We need the support that holds three upright bearing housings over the base of a laboratory shaker. 600 a year.

Datum: centre of the shaft circle, on the base's top face; y runs to the rear. The shafts stand on a 110 radius at -90, 30 and 150 degrees. Each housing comes up from below: body 54 across, flange 86 across seating upward at height 209.2, three M6 screws on a 70 circle at 90, 210 and 330 degrees. The base has M6 bolt places at x ±247, y -163, -38 and 87.

Counterweights sweep a 93 radius round each shaft between heights 175 and 192. A sheet deck lies at 223.8, and another unit starts at y 127. A vibration sensor needs two M4 threads 36 apart.

Each crank pin, 83 above the seat, pulls round with 250 N at 500 rpm. In hot runs the pins are also pushed 0.15 outward from the centre; this must not overload the bearings. The bay can be damp.

The support has to be stiff against the swirling pull, yet give way to a slow 0.15 mm push at each pin. I make it a bent portal of 7.94 mm steel, laser-cut, with its threads drilled and tapped after bending, then powder coated with the threads plugged.

It is 430 wide, so its legs stand about 19 mm outside the counterweights' sweep, and 312 deep, which ends 3 mm short of the unit behind. Feet 50 mm long turn outward, where the bolts can be reached. The top ends at 217, under the deck.

Round each housing I cut two arc slots, 10 wide on a 49 radius. They leave an island 88 across, just larger than the 86 flange, hanging on two necks about 20 mm wide. The necks lie square to the line from the centre, so an outward push at the pin twists them instead of loading the bearings in full. The housing screws thread straight into the plate.

CAD program (build123d, mm):

```python
"""Bridge. The brief's datum lies at (0, 298, 58.76) here; the axes point the same ways."""

import math
from build123d import *

RIGHT = (1, 0, 0)
BACK = (0, 1, 0)
BOTH = (-1, 1)
BOTTOM = 54
BASE_T = 4.76
BASE_Z = BOTTOM + BASE_T
CENTRE_Y = 298
TRIANGLE = 110
SHAFT_ANGLES = (-90, 30, 150)
SHAFTS = [(TRIANGLE * math.cos(math.radians(a)), CENTRE_Y + TRIANGLE * math.sin(math.radians(a))) for a in SHAFT_ANGLES]
BRIDGE, BRIDGE_Y, BRIDGE_Z, BRIDGE_T, BRIDGE_FOOT = 215, (110, 422), 268, 7.94, 50  # z of its underside
RELIEF_R, RELIEF_W, RELIEF_ARC = 49, 10, 144  # each housing hangs on two necks, which twist as its crank pin is pushed outward in hot runs
HOUSING_D = 54
HOUSING_FLANGE = (86, 8)
HOUSING_PCD = 70
SENSOR = Location(Plane((BRIDGE, 200, 220), x_dir=BACK, z_dir=RIGHT))
BRIDGE_BOLTS = [Pos(x * (BRIDGE + 32), y, BASE_Z + BRIDGE_T) for x in BOTH for y in (135, 260, 385)]
HOUSING_HOLES = [Rot(0, 0, a) * Location((HOUSING_PCD / 2, 0, -HOUSING_FLANGE[1]), (180, 0, 0)) for a in (90, 210, 330)]
HOUSING_BOLTS = [Pos(*shaft, BRIDGE_Z) * hole for shaft in SHAFTS for hole in HOUSING_HOLES]
SENSOR_HOLES = [Pos(s * 18, 0, 3) for s in BOTH]
SENSOR_SCREWS = [SENSOR * hole for hole in SENSOR_HOLES]


def folded(axis, start, end, points, t, r=None):
    """Bent sheet from start to end along the axis. The points give one face; the metal lies to their left, and r is the inside radius."""
    points = [Vector(p) for p in points]
    left = [Vector(a.Y - b.Y, b.X - a.X).normalized() for a, b in zip(points, points[1:])]
    other = [p + (m + n) * t / (1 + m.dot(n)) for p, m, n in zip(points, left[:1] + left, left + left[-1:])]
    with BuildPart() as strip:
        with BuildSketch({"X": Plane.YZ.offset(start), "Y": Plane.XZ.offset(-end), "Z": Plane.XY.offset(start)}[axis]) as section:
            Polygon(*points, *other[::-1], align=None)
            for k, radius in enumerate(r if isinstance(r, list) else [r or t] * (len(points) - 2), 1):
                outer, inner = (points[k], other[k]) if left[k - 1].cross(left[k]).Z > 0 else (other[k], points[k])
                fillet(section.vertices().sort_by_distance(outer)[0], radius + t)
                fillet(section.vertices().sort_by_distance(inner)[0], radius)
        extrude(amount=end - start)
    return strip.part


def holes(places, d, reach=10):
    """In the piece that is being built: a round hole at each place."""
    with Locations(*places):
        Cylinder(d / 2, 2 * reach, mode=Mode.SUBTRACT)


x, foot, top = BRIDGE, BASE_Z + BRIDGE_T, BRIDGE_Z + BRIDGE_T
with BuildPart() as bridge:
    add(folded("Y", *BRIDGE_Y, [(x + BRIDGE_FOOT, foot), (x, foot), (x, top), (-x, top), (-x, foot), (-x - BRIDGE_FOOT, foot)], BRIDGE_T, 10))
    with BuildSketch(Plane.XY.offset(BRIDGE_Z)):
        for shaft, angle in zip(SHAFTS, SHAFT_ANGLES):
            for side in (0, 180):
                SlotArc(Edge.make_circle(RELIEF_R, start_angle=0, end_angle=RELIEF_ARC).moved(Location(shaft, angle + side - RELIEF_ARC / 2)), RELIEF_W)
    extrude(amount=BRIDGE_T, mode=Mode.SUBTRACT)
    holes([Pos(*shaft, BRIDGE_Z) for shaft in SHAFTS], HOUSING_D + 0.4)
    holes(HOUSING_BOLTS, 6, 20)
    holes(BRIDGE_BOLTS, 6.6)
    holes(SENSOR_SCREWS, 4, 15)

result = bridge.part
```
